Between the motor and the reducer that turn a palletizing robot's tool, one gear is missing. Heights count upward from the end face of the reducer's input, which has a 48 mm bore and six M5 threads on a 78 mm circle. The driving pinion has 26 teeth of module 2, and its axis is 88 mm away. A ball bearing, 50 x 65 x 7 mm, supports the gear's upper end between 23 and 30 mm. Through the middle passes a fixed cable tube of 40 mm. The casing leaves a room of 134 mm diameter up to 18 mm, and one of 96 mm from there to 23 mm. The gear passes on up to 47 N m at 1,630 rpm, reversing, in grease. One goes into each of 400 robots a year.

The centre distance fixes the teeth: 88 mm at module 2 means 88 teeth in all, so this gear has 62. They are 128 mm across the tips and clear the casing by 3 mm.

At 47 N m the teeth push with 47 / 0.062 = 760 N. On a 16 mm face that bends them with only about 55 MPa. Wear from constant reversing matters more, so the blank is turned from 16MnCr5, hobbed and case-hardened. The 16 mm face also leaves 2 mm to the casing's step.

A 4 mm spigot centres the gear in the input's 48 mm bore, and six 5.5 mm holes take the M5 screws. Their heads end at 21 mm, inside the smaller room. A neck leads up to the bearing's seat, 50.02 mm for a light press. Spigot and seat are both ground, as they decide how true the teeth run. The 42 mm bore stays 1 mm clear of the cable tube.

CAD program (CadQuery, mm):

```python
"""Wrist gear. The end face of the reducer's input, from which the brief counts heights, lies at Z = 79."""

import math
import cadquery as cq

TOOL_MODULE = 2
TOOL_TEETH = (62, 26)
BACKLASH = 0.1
TOOL_GEAR_BEARING = (50, 65, 7)
JOURNAL_GRIP = 0.02
LEAD = 0.5  # chamfer of the corners that stand out


def polar(r, degrees, x=0.0, y=0.0):
    return x + r * math.cos(math.radians(degrees)), y + r * math.sin(math.radians(degrees))


def tooth_outline(module, teeth, z):
    """The outline of an involute wheel, 20 degrees, with a tooth on +X."""
    pitch = module * teeth / 2
    base, root, tip = pitch * math.cos(math.radians(20)), pitch - 1.25 * module, pitch + 1.1 * module

    def half(r):
        roll = [math.tan(a) - a for a in (math.radians(20), math.acos(min(base / r, 1)))]
        return math.degrees((math.pi * module / 2 - BACKLASH) / (2 * pitch) + roll[0] - roll[1])

    radii = (root, pitch, tip)  # the root lies outside the base circle
    outline = cq.Workplane("XY", origin=(0, 0, z))
    for k in range(teeth):
        middle = 360 * k / teeth
        rising, falling = ([polar(r, middle + way * half(r)) for r in radii] for way in (-1, 1))
        outline = outline.lineTo(*rising[0]) if k else outline.moveTo(*rising[0])
        outline = outline.threePointArc(rising[1], rising[2]).lineTo(*falling[2]).threePointArc(falling[1], falling[0])
    return outline.close()


TOOL_GEAR_FOOT, TOOL_GEAR_WIDE = 79, 16
module = TOOL_MODULE
teeth = TOOL_TEETH[0]

start = TOOL_GEAR_FOOT - 4
face = TOOL_GEAR_FOOT + TOOL_GEAR_WIDE
shoulder = face + 7
end = shoulder + TOOL_GEAR_BEARING[2]

bore = 42 / 2
spigot = 48 / 2
outer = module * (teeth + 2) / 2
collar = 55 / 2
journal = (TOOL_GEAR_BEARING[0] + JOURNAL_GRIP) / 2

# Half section, from (radius, z)
blank = (
    cq.Workplane("XZ")
    .polyline([
        (bore + LEAD, start),
        (spigot - LEAD, start),
        (spigot, start + LEAD),
        (spigot, TOOL_GEAR_FOOT),
        (outer - LEAD, TOOL_GEAR_FOOT),
        (outer, TOOL_GEAR_FOOT + LEAD),
        (outer, face - LEAD),
        (outer - LEAD, face),
        (collar, face),
        (collar, shoulder - LEAD),
        (collar - LEAD, shoulder),
        (journal, shoulder),
        (journal, end - LEAD),
        (journal - LEAD, end),
        (bore + LEAD, end),
        (bore, end - LEAD),
        (bore, start + LEAD),
    ])
    .close()
    .revolve(360, (0, 0, 0), (0, 1, 0))
)

wheel = blank.intersect(tooth_outline(module, teeth, start).extrude(end - start))

# screw holes
holes = (
    cq.Workplane("XY", origin=(0, 0, face))
    .polarArray(78 / 2, 0, 360, 6)
    .circle(5.5 / 2)
    .extrude(-(TOOL_GEAR_WIDE + 1))
)

result = wheel.cut(holes)
```
